A propeller has to be fixed to a plain motor shaft, concentric and removable. This part grips the shaft and carries the propeller's nut. Heights are from the motor's mounting face.

- Shaft: 3.175 mm in diameter, plain, ending at 15 mm with a 0.3 mm chamfer.
- A separate ring lies from 8.5 to 14.5 mm. Its bore is 6.67 mm at the bottom and narrows by 1 mm in diameter every 3 mm of height, down to 5.1 mm.
- The propeller's hub, with a 5 mm bore, lies on the ring up to 23.5 mm. A 1 mm washer and an M5 lock nut 6.2 mm high follow.
- Peak torque is 0.13 N m, thrust 8 N upward, speed 7,200 rpm.
- The lock nut drags, so the part must be held still from above while the nut turns.
- Nothing of this part may sit lower than 6 mm.
- 24 a year.

One nut can do both jobs if pulling this part upward also closes it on the shaft. Its foot is a taper from 7 to 5 mm over 6 mm, matching the ring. A 0.5 mm slit, 8 mm long, lets the taper close.

Peak torque means 0.13 / 0.00159 = 82 N at the shaft's surface. With friction of 0.15 that needs 550 N of grip, which the taper gives for about 180 N of pull, easy for an M5 nut.

The bore is reamed 7.3 mm deep and steps down to 3 mm, so the shaft's end stops there. Above the taper a 5 mm stud runs through the hub, with 10 mm of M5 thread. A 2.5 mm hexagon socket in its tip takes a key while the nut turns.

The wall round the shaft thins to 0.9 mm at the top of the taper, so I use strong 7075-T6. The part is turned, then slit and broached.

The model, in FreeCAD:

```python
"""Collet. The propeller nut draws the slit taper into the ring, which closes it on the motor's shaft. A key in the stud's tip holds the collet while the lock nut is turned. Heights here are from the collet's foot, 7.5 mm above the motor's mounting face."""

import math
import FreeCAD as App
import Part
from FreeCAD import Vector

LEAD_IN = 0.3
SHAFT_D = 3.175
COLLET_L = 24
COLLET_D = 7
STUD_D = 5
TAPER_L, COLLET_BORE_L, COLLET_PILOT_D, COLLET_PILOT_L, COLLET_SLIT, COLLET_SLIT_L = 6, 7.3, 3, 8.5, 0.5, 8  # the shaft's end stops on the step in the bore
STUD_KEY, STUD_KEY_L, STUD_KEY_PILOT, STUD_KEY_PILOT_L = 2.5, 3, 2.55, 4  # socket for a standard 2.5 mm hexagon key

profile = [
    (0, COLLET_PILOT_L),
    (COLLET_PILOT_D / 2, COLLET_PILOT_L),
    (COLLET_PILOT_D / 2, COLLET_BORE_L),
    (SHAFT_D / 2, COLLET_BORE_L),
    (SHAFT_D / 2, LEAD_IN),
    (SHAFT_D / 2 + LEAD_IN, 0),
    (COLLET_D / 2, 0),
    (STUD_D / 2, TAPER_L),
    (STUD_D / 2, COLLET_L - 2 * LEAD_IN),
    (STUD_D / 2 - 2 * LEAD_IN, COLLET_L),
    (STUD_KEY_PILOT / 2, COLLET_L),
    (STUD_KEY_PILOT / 2, COLLET_L - STUD_KEY_PILOT_L),
    (0, COLLET_L - STUD_KEY_PILOT_L),
]
points = [Vector(r, 0, z) for r, z in profile]
collet = Part.Face(Part.makePolygon(points + points[:1])).revolve(Vector(0, 0, 0), Vector(0, 0, 1), 360)

slit = Part.makeBox(2 * COLLET_D, COLLET_SLIT, COLLET_SLIT_L, Vector(-COLLET_D, -COLLET_SLIT / 2, 0))
collet = collet.cut(slit)

key_r = STUD_KEY / 2 / math.cos(math.radians(30))
corners = [
    Vector(key_r * math.cos(math.radians(60 * i)), key_r * math.sin(math.radians(60 * i)), COLLET_L)
    for i in range(6)
]
key = Part.Face(Part.makePolygon(corners + corners[:1])).extrude(Vector(0, 0, -STUD_KEY_L))
collet = collet.cut(key)

result = collet
Part.show(result)
```
